A cargo bed's tailgate swings down on two pivots. Design the plate that carries one pivot on the bed's side; 20 are needed a year.

Datum: the pivot, y forward, z up.
- The pivot is a shoulder screw, 12 mm in diameter with a 10 mm shoulder. The gate hangs 1 mm inside the bed's outer face.
- The open gate rests on a 20 mm steel pin at y = -50, z = -35.5, which this plate must also hold.
- The bed's steel rail and corner post begin at y = 21.5 and run forward. Their outer faces are flush, from z = -15 upward.

A 100 kg man may stand on the open gate's far edge, 310 mm from the pivots. Expect mud, and knocks from pallets.

Pivot and stop pin belong in one piece, so that their distance comes from the laser and not from the welder. I cut the plate from 8 mm S355. With 1 mm of play on each side it fills the screw's 10 mm shoulder, so the screw can be tightened while the gate still swings.

The holes are 12.2 mm for the pivot and 20.2 mm for the pin, which is welded in. A tongue 46 mm high runs forward to y = 64 and laps the rail and post by 42 mm for the weld. The outline then slopes down and back round the pin, with rounded corners.

If the man stands at one end of the gate, nearly all of his 981 N falls on one plate. It acts 332 mm behind the bed's end and makes 326 N m. The plate is about 48 mm high there, so the stress is 106 MPa.

CAD program (CadQuery, mm):

```python
"""Gate hinge plate."""

import cadquery as cq

GATE_BOX = (35, 30, 2)
GATE_PLATE_T = 8
STOP_PIN_D = 20
GATE_HINGE_AHEAD = 8
GATE_STOP = (-50, -(GATE_BOX[0] + STOP_PIN_D) / 2 - GATE_HINGE_AHEAD)

y, z = GATE_STOP

# corners (y, z, radius)
corners = [
    (y - 19, z - 19, 16),
    (y + 22, z - 19, 16),
    (24, -12, 12),
    (64, -12, 5),
    (64, 34, 5),
    (-10, 34, 14),
    (y - 19, z + 12, 16),
]

result = (
    cq.Workplane("YZ")
    .polyline([(u, v) for u, v, _ in corners])
    .close()
    .moveTo(0, 0)
    .circle(12.2 / 2)
    .moveTo(y, z)
    .circle((STOP_PIN_D + 0.2) / 2)
    .extrude(GATE_PLATE_T / 2, both=True)
)

for u, v, radius in corners:
    result = (
        result.edges("|X")
        .edges(cq.selectors.NearestToPointSelector((0, u, v)))
        .fillet(radius)
    )
```
